Two of these air cylinders under a vacuum chamber raise its seal bar. Take the underside of the chamber's steel floor as datum. Each hangs on four M5 studs, 12 mm long on a 64 mm square, with weld collars 6.5 mm across. Inside runs a piston 61.8 mm across and 10 high with a 56 x 3 O-ring; it rises 8 mm, and the top 20 mm of the bore holds a guide and spring. A 9.95 mm rod leaves through the bottom, where a 9.5 x 2 O-ring must seal it 44 mm down. The rod carries 15 V and must not touch the floor electrically. Its cable terminal rises to 54 mm below the datum. A 6 mm air tube arrives from below on an M5 fitting. The inside is at times under full vacuum. With two in each machine, 4,000 are needed a year.

The rod is live, so I make the cylinder itself the insulator. Acetal also slides well and, at 4,000 a year, pays for a mould. Moulded bores are tapered, so the main bore and rod hole are cored undersize and turned to 62 and 10.1 mm. A flared mouth leads the O-ring in.

The bore is 38 mm deep: 10 for the piston, 8 for travel and 20 for guide and spring. Walls and bottom are about 3 mm. Under full vacuum the bottom sees about 0.75 x 0.1 x 31² / 3² = 8 MPa, well within acetal's strength.

A 78 mm square flange reaches the studs, and its 7 mm holes are countersunk to 10.5 mm, which leaves room for the weld bead around each stud's collar. A groove in its face takes a 68 x 2 O-ring against the floor. Below, a boss to 50 mm holds the rod seal, squeezed by 11 %, and stays clear of the terminal. A second boss, 19 mm off the axis, takes the air fitting.

The model, in FreeCAD:

```python
"""Lift cylinder."""

import math

import FreeCAD as App
import Part
from FreeCAD import Vector

BORE = 62
CUP_DEPTH = 38
CUP_WALL = 3
FLANGE, FLANGE_T, STUD_PITCH, STUD_HOLE, STUD_RELIEF, FACE_GROOVE = 78, 4, 64, 7, 10.5, (70, 2.7, 1.5)
GLAND_BOSS, GLAND_END, ROD_GROOVE, ROD_GROOVE_Z = 17, 50, (13.5, 2.7), 44
AIR_Y, AIR_BOSS, AIR_END = 19, 11, 48
ROD_SEAT = 10
STUDS = [(x * STUD_PITCH / 2, y * STUD_PITCH / 2) for x in (-1, 1) for y in (-1, 1)]
UP, DOWN = Vector(0, 0, 1), Vector(0, 0, -1)


def turned(*points):
    """A round body about z from its (radius, z) outline."""
    outline = [Vector(x, 0, z) for x, z in points + points[:1]]
    return Part.Face(Part.makePolygon(outline)).revolve(Vector(0, 0, 0), UP, 360)


def drafted(y, d, top, end):
    """A round body from depth top to depth end, narrowing downwards by 0.6 degrees."""
    height = end - top
    return Part.makeCone(d / 2, d / 2 - height * math.tan(math.radians(0.6)), height, Vector(0, y, -top), DOWN)


def flange_plate():
    """The square flange with rounded corners, its sides drafted by 1 degree."""
    radius = 7
    half, inset = FLANGE / 2, FLANGE_T * math.tan(math.radians(1))
    straight = half - radius
    section = Part.makePolygon([
        Vector(-half, -straight, 0),
        Vector(half, -straight, 0),
        Vector(half - inset, -straight, -FLANGE_T),
        Vector(-half + inset, -straight, -FLANGE_T),
        Vector(-half, -straight, 0),
    ])
    bar = Part.Face(section).extrude(Vector(0, 2 * straight, 0))
    corner = Part.makeCone(radius - inset, radius, FLANGE_T, Vector(straight, straight, -FLANGE_T), UP, 90)
    parts = [bar.rotated(Vector(0, 0, 0), UP, 90)]
    parts += [corner.rotated(Vector(0, 0, 0), UP, angle) for angle in (0, 90, 180, 270)]
    return bar.multiFuse(parts).removeSplitter()


def cylinder_moulding():
    """The lift cylinder as moulded: bore, rod gland and air port are cored undersize."""
    cup = flange_plate()
    for y, d, top, end in (
        (0, BORE + 2 * CUP_WALL, FLANGE_T, CUP_DEPTH + CUP_WALL),
        (0, GLAND_BOSS, CUP_DEPTH, GLAND_END),
        (AIR_Y, AIR_BOSS, CUP_DEPTH, AIR_END),
    ):
        cup = cup.fuse(drafted(y, d, top, end))
    cup = cup.removeSplitter()
    rims = [
        edge for edge in cup.Edges
        if isinstance(edge.Curve, Part.Circle)
        and edge.isClosed()
        and edge.CenterOfMass.z > -CUP_DEPTH - CUP_WALL - 0.1
    ]
    cup = cup.makeFillet(0.8, rims)
    for x, y in STUDS:
        position = Vector(x, y, 0)
        cup = cup.cut(Part.makeCylinder(STUD_HOLE / 2, FLANGE_T, position, DOWN))
        # room for the studs' weld collars
        cup = cup.cut(Part.makeCone(STUD_RELIEF / 2, STUD_HOLE / 2, (STUD_RELIEF - STUD_HOLE) / 2, position, DOWN))
    face_groove = Part.makeCylinder(
        (FACE_GROOVE[0] + FACE_GROOVE[1]) / 2, FACE_GROOVE[2], Vector(0, 0, 0), DOWN
    ).cut(Part.makeCylinder(
        (FACE_GROOVE[0] - FACE_GROOVE[1]) / 2, FACE_GROOVE[2], Vector(0, 0, 0), DOWN
    ))
    cup = cup.cut(face_groove)
    for y, d, top, end in (
        (0, BORE - 0.6, 0, CUP_DEPTH),
        (0, ROD_SEAT - 0.6, CUP_DEPTH, GLAND_END),
        (AIR_Y, 4, CUP_DEPTH, AIR_END),
    ):
        cup = cup.cut(drafted(y, d, top, end))
    return cup


r, gland, groove = BORE / 2, ROD_SEAT / 2 + 0.05, ROD_GROOVE[0] / 2
upper, lower = ROD_GROOVE[1] / 2 - ROD_GROOVE_Z, -ROD_GROOVE[1] / 2 - ROD_GROOVE_Z
bore = turned((0, 0), (r + 0.7, 0), (r, -2), (r, -CUP_DEPTH), (gland, -CUP_DEPTH), (gland, upper), (groove, upper), (groove, lower),
              (gland, lower), (gland, -GLAND_END), (0, -GLAND_END))
air_port = Part.makeCylinder(2.5, AIR_END - CUP_DEPTH, Vector(0, AIR_Y, -CUP_DEPTH), DOWN)  # M5

result = cylinder_moulding().cut(bore).cut(air_port).removeSplitter()
Part.show(result)
```
